- Upper shell of a driverless floor scrubber; it covers tanks and sensors.
- Datum: floor under the rear axle; x left, y rear, z up.
- Bottom edge: z 650, above a body 890 wide, from y −1025 to 240.
- Inside: a tank 600 wide, y −400 to 15, up to z 1,040; an arch 795 wide at y −230, top 1,088; a sensor hub on it, to 1,125.
- A 110 mm lidar, z 1,230 to 1,288, stands at y −230 on posts that pass through the top; the shell goes on over it. A 216 mm ring seats round the posts at z 1,157.
- Front: a pear-shaped panel, radius 112 at z 828, 108 wide at its top, z 966.
- Rear: screen 236 × 149 at z 899, vent 116 × 112.5 at z 749.
- Flanks: camera 66 × 54 (y −72, z 972), sensor 20 (y 5, z 705), screw 5.5 (y −315, z 696).
- Top: aerials 12.2 (x ±300, y 0), stop button 22.5 (x 195, y −10).
- Detergent splashes; 300 a year.

A shell about 1.25 m long and 0.9 m wide, 300 times a year, suits vacuum forming: one mould and no press tool of that size. ABS forms well, takes paint and can be bonded.

Forming wants a shape that lifts off its mould. The flanks lean in by about 2.5° near the rim and more above, and the shell closes in a full dome. The double curve also stiffens the 4 mm skin, so it needs no ribs.

The dome stays wide up to about z 1,000, to clear the arch's shoulders, and then closes quickly. A low plateau on top brings the skin up to the lidar ring's seat at 1,157. Its underside is 28 mm higher than the sensor hub, so the hub's leads can run out below it.

The top opening is 160 mm, so the shell can be lowered over the lidar with 25 mm all round, and the ring covers the edge by 28 mm.

Every opening is routed or drilled after forming. The flanks carry a soft facet, and the front of the plateau a shallow dish.

The model, in CadQuery:

```python
"""Hood."""

import math
import cadquery as cq

SIDES = (1, -1)
UP = (0, 0, 1)
REAR = (0, 1, 0)
NOSE_Y = -1025
WAIST_Y = -250
COVER_HOLE = 5.5
SEAM_Z = 650
EYE_D = 20
HOOD_WALL = 4
HOOD = [(630, 453, -1010, 244, 5.0, 5.6), (720, 449, -999, 222, 4.9, 5.4), (800, 445, -982, 198, 4.7, 5.2), (870, 440, -957, 173, 4.4, 5.0),
        (940, 432, -916, 146, 4.1, 4.8), (1000, 417, -863, 120, 3.7, 4.7), (1050, 380, -792, 92, 3.3, 4.4), (1090, 305, -695, 52, 3.0, 4.0),
        (1112, 222, -595, -2, 2.8, 3.6), (1124, 150, -510, -60, 2.7, 3.3)]
PLATEAU = [(1080, 262, -650, 36, 3.0, 3.6), (1110, 238, -614, 16, 3.0, 3.6), (1134, 208, -565, -8, 2.9, 3.5), (1150, 166, -480, -42, 2.7, 3.1), (1157, 124, -385, -84, 2.3, 2.4)]
HOOD_FACET = [(630, -150, 7), (760, -120, 6), (880, -70, 3), (980, -30, 0), (1130, -30, 0)]  # z, y of the step, its depth
TURRET_Y, TURRET_HOLE = -230, 160
HATCH_Z, HATCH_R, HATCH_TOP, HATCH_TOP_W, HATCH_TOP_R = 828, 112, 966, 108, 26
SLOT_Y, SLOT_Z, SLOT_W, SLOT_H = -72, 972, 66, 54
DIMPLE_Y, DIMPLE_Z, DIMPLE_R = -592, 1250, 125
HOOD_SONAR_Y, HOOD_SONAR_Z = 5, 705
STOP_AT = (195, -10)
STOP_HOLE = 22.5
AERIAL_AT = (300, 0)
AERIAL_HOLE = 12.2
PLINTH_Z = PLATEAU[-1][0]
SCREEN_Z = 900
SCREEN_W = 236
SCREEN_WINDOW_H = 149
VENT_Z = 750
VENT = 116
VENT_WINDOW_H = 112.5
MEDIUM = 4.76
TUBE = 25.4
RING_Z = 612
BUFFER_H = 20
HOOD_RING_Z = RING_Z + TUBE + BUFFER_H
BRACKET_FOOT = 60
BRACKET_HOLE = 42
FLANK_LEAN = 2
SHELL_SCREW_AT = -315, HOOD_RING_Z - MEDIUM + BRACKET_HOLE + (BRACKET_FOOT - TUBE / 2) * math.sin(math.radians(FLANK_LEAN))  # y, z


def cos(degrees):
    return math.cos(math.radians(degrees))


def sin(degrees):
    return math.sin(math.radians(degrees))


def eased(rows, count):
    """Rows at even steps, on curves that pass through the given ones and never overshoot them."""
    steps = [math.hypot(b[0] - a[0], max(abs(v - u) for u, v in zip(a[1:4], b[1:4]))) for a, b in zip(rows, rows[1:])]
    rates = [[(v - u) / h for u, v in zip(a, b)] for a, b, h in zip(rows, rows[1:], steps)]
    slopes = [rates[0], *([2 * p * q / (p + q) if p * q > 0 else 0 for p, q in zip(a, b)] for a, b in zip(rates, rates[1:])), rates[-1]]
    out = []
    for i in range(count):
        s, k = i * sum(steps) / (count - 1), 0
        while k < len(steps) - 1 and s > steps[k]:
            s, k = s - steps[k], k + 1
        t, h = s / steps[k], steps[k]
        out.append([(1 + 2 * t) * (1 - t) ** 2 * a + t * (1 - t) ** 2 * h * p + t * t * (3 - 2 * t) * b + t * t * (t - 1) * h * q for a, b, p, q in zip(rows[k], rows[k + 1], slopes[k], slopes[k + 1])])
    return out


def between(table, at):
    """The row of a table at a value of its first column."""
    a, b = next(((a, b) for a, b in zip(table, table[1:]) if at <= b[0]), table[-2:])
    return [u + (v - u) * (at - a[0]) / (b[0] - a[0]) for u, v in zip(a, b)]


def ring(row, facet, count):
    """Points round one level of a dome, from straight ahead."""
    z, half, front, rear, full_front, full_rear = row
    points = []
    for k in range(count):
        c, s = -cos(360 * k / count), sin(360 * k / count)
        power, depth = (full_front, WAIST_Y - front) if c < 0 else (full_rear, rear - WAIST_Y)
        r = (abs(s) ** power + abs(c) ** power) ** (-1 / power)
        x, y = half * r * s, WAIST_Y + depth * r * c
        if facet:
            _, step_y, dip = between(facet, z)
            x -= math.copysign(dip, x) * (1 - math.tanh((y - step_y) / 35)) / 2 * math.exp(-((y - step_y) / 300) ** 2) * abs(s)
        points.append(cq.Vector(x, y, z))
    return points


def dome(rows, wall, levels, count, facet=None):
    """A smooth solid through level sections, a wall inside them: each point moves in along the skin's normal."""
    grid = [ring(row, facet, count) for row in eased(rows, levels)]
    wires = []
    for i, level in enumerate(grid):
        below, above = grid[max(i - 1, 0)], grid[min(i + 1, levels - 1)]
        points = [p - (level[(k + 1) % count] - level[k - 1]).cross(above[k] - below[k]).normalized() * wall for k, p in enumerate(level)]
        if i in (0, levels - 1):
            points = [cq.Vector(p.x, p.y, level[0].z - wall * (i > 0)) for p in points]
        wires.append(cq.Wire.assembleEdges([cq.Edge.makeSpline(points, periodic=True, parameters=list(range(count + 1)))]))
    return cq.Solid.makeLoft(wires)


def hood_body(wall):
    """The hood as a solid, a wall inside its skin."""
    dimple = cq.Solid.makeSphere(DIMPLE_R + wall, cq.Vector(0, DIMPLE_Y, DIMPLE_Z), cq.Vector(1, 0, 0), -90, 90, 360)
    return cq.Workplane(obj=dome(HOOD, wall, 18, 64, HOOD_FACET)).union(cq.Workplane(obj=dome(PLATEAU, wall, 9, 32))).cut(cq.Workplane(obj=dimple))


def on_hood(body, point, way):
    """The plane, z outward, where a ray from a point inside the hood meets it."""
    start, way = cq.Vector(*point), cq.Vector(*way)
    ray = cq.Edge.makeLine(start, start + way * 1000)
    spot = max(ray.intersect(body.val()).Vertices(), key=lambda v: (v.Center() - start).dot(way))
    face = min(body.faces().vals(), key=lambda f: f.distance(spot))
    normal = face.normalAt(spot.Center())
    return cq.Plane(origin=spot.Center(), xDir=cq.Vector(*UP).cross(normal), normal=normal)


def hatch_prism():
    """The pear of the hatch drawn through the hood's nose."""
    x, z = HATCH_TOP_W / 2 - HATCH_TOP_R, HATCH_TOP - HATCH_TOP_R
    turn = math.degrees(math.atan2(z - HATCH_Z, x) - math.acos((HATCH_R - HATCH_TOP_R) / math.hypot(x, z - HATCH_Z)))
    low = HATCH_R * cos(turn), HATCH_Z + HATCH_R * sin(turn)
    high = x + HATCH_TOP_R * cos(turn), z + HATCH_TOP_R * sin(turn)
    middle = (turn + 90) / 2
    shoulder = x + HATCH_TOP_R * cos(middle), z + HATCH_TOP_R * sin(middle)
    return (
        cq.Workplane("XZ", origin=(0, NOSE_Y, 0))
        .moveTo(*low)
        .lineTo(*high)
        .threePointArc(shoulder, (x, HATCH_TOP))
        .lineTo(-x, HATCH_TOP)
        .threePointArc((-shoulder[0], shoulder[1]), (-high[0], high[1]))
        .lineTo(-low[0], low[1])
        .threePointArc((0, HATCH_Z - HATCH_R), low)
        .close()
        .extrude(-200)
    )


def hood_spots(body):
    """Where things sit in the hood, left before right."""
    return {
        "camera": [on_hood(body, (0, SLOT_Y, SLOT_Z), (s, 0, 0)) for s in SIDES],
        "sonar": [on_hood(body, (0, HOOD_SONAR_Y, HOOD_SONAR_Z), (s, 0, 0)) for s in SIDES],
        "aerial": [on_hood(body, (s * AERIAL_AT[0], AERIAL_AT[1], SCREEN_Z), UP) for s in SIDES],
        "stop": [on_hood(body, (*STOP_AT, SCREEN_Z), UP)],
        "screen": [on_hood(body, (0, 0, SCREEN_Z), REAR)],
        "vent": [on_hood(body, (0, 0, VENT_Z), REAR)],
        "screw": [on_hood(body, (0, *SHELL_SCREW_AT), (s, 0, 0)) for s in SIDES],
    }


def window(plane, width, height, r):
    outline = cq.Sketch().rect(width, height).vertices().fillet(r)
    return cq.Workplane(plane).workplane(offset=10).placeSketch(outline).extrude(-110)


def drilled(plane, d, depth=10.0):
    """A hole that reaches depth to both sides of a plane."""
    return cq.Workplane(plane).workplane(offset=-depth).circle(d / 2).extrude(2 * depth)


def hood_windows(spots):
    screen, vent = (cq.Plane(origin=spots[name][0].origin + cq.Vector(0, 40, -1), xDir=(-1, 0, 0), normal=REAR) for name in ("screen", "vent"))
    return [*(window(p, SLOT_W, SLOT_H, 8) for p in spots["camera"]), window(screen, SCREEN_W, SCREEN_WINDOW_H, 9), window(vent, VENT, VENT_WINDOW_H, 9)]


def hood_holes(spots):
    return [drilled(p, d) for name, d in (("sonar", EYE_D), ("aerial", AERIAL_HOLE), ("stop", STOP_HOLE), ("screw", COVER_HOLE)) for p in spots[name]]


def make_hood():
    body = hood_body(0)
    spots = hood_spots(body)
    below_seam = cq.Workplane("XY", origin=(0, -400, SEAM_Z)).rect(1200, 1600).extrude(-100)
    turret = cq.Workplane("XY", origin=(0, TURRET_Y, PLINTH_Z - 20)).circle(TURRET_HOLE / 2).extrude(40)
    openings = [hatch_prism(), turret, *hood_windows(spots), *hood_holes(spots)]
    return (
        body.cut(hood_body(HOOD_WALL))
        .cut(below_seam)
        .cut(cq.Workplane().newObject([opening.val() for opening in openings]))
    )


result = make_hood()
```
